When a robot is switched on, its shoulder must find straight ahead, and know from any position which way to turn. A fixed inductive sensor watches a target under the moving link. Datum: the shoulder's axis and the link's underside, angles from the line to the elbow.
- Sensor: 8 mm across, range 1.5 mm on steel, centred at radius 50, its face 3 mm below the link.
- Seen from the link, the sensor stands at 180° when the link points straight ahead, and moves to 48° at one end of travel and 312° at the other.
- Link: three M3 threads at radius 42, at 56°, 112° and 168°; a pocket of radius 37.5 round the axis must stay open.
- Stop blocks move past from radius 60 outward.
- 1,500 a year, indoors.

A single edge at straight ahead, with metal on one side only, answers both questions: the signal tells the side, and its change tells the place. So the target is a sector of a ring from 44° to 180°. The far end runs 4° past the sensor's last position, so it still sees steel there.

It is laser cut from S235, which gives the sensor its full range, and blackened. At 2 mm thick it leaves a gap of 1 mm to the sensor, inside the 1.5 mm range.

The inner radius of 38.5 keeps the pocket open. The outer one, 54, covers the sensor's full width and stays 6 mm clear of the stop blocks. Three 3.4 mm holes take M3 button heads, which end at radius 44.9, just inside the sensor's track at 46, so they don't disturb the signal.

CAD program (CadQuery, mm):

```python
"""Home flag, seen from above with x toward the elbow. z = 0 is its lower face, which the sensor sees; its upper face, z = 2, lies on the link's underside."""

import math
import cadquery as cq

CLEAR = {2.5: 2.9, 3: 3.4, 4: 4.5, 5: 5.5, 8: 9}


def ring(pcd, count, start=0, at=(0, 0)):
    """Places on a bolt circle; count may be a list of angles."""
    angles = [start + 360 * k / count for k in range(count)] if isinstance(count, int) else count
    return [(at[0] + pcd / 2 * math.cos(math.radians(a)), at[1] + pcd / 2 * math.sin(math.radians(a))) for a in angles]


FLAG_RADII, FLAG_FROM, FLAG_T, FLAG_SCREWS = (38.5, 54), 44, 2, ring(84, (56, 112, 168))  # it covers the sensor on one side of straight ahead

inner, outer = FLAG_RADII

sector = (
    cq.Workplane("XY")
    .polyline([(0, 0), *ring(4 * outer, (FLAG_FROM, 90 + FLAG_FROM / 2, 180))])
    .close()
    .extrude(FLAG_T)
)
screws = cq.Workplane("XY").pushPoints(FLAG_SCREWS).circle(CLEAR[3] / 2).extrude(FLAG_T)

result = (
    cq.Workplane("XY")
    .circle(outer)
    .circle(inner)
    .extrude(FLAG_T)
    .intersect(sector)
    .cut(screws)
)
```
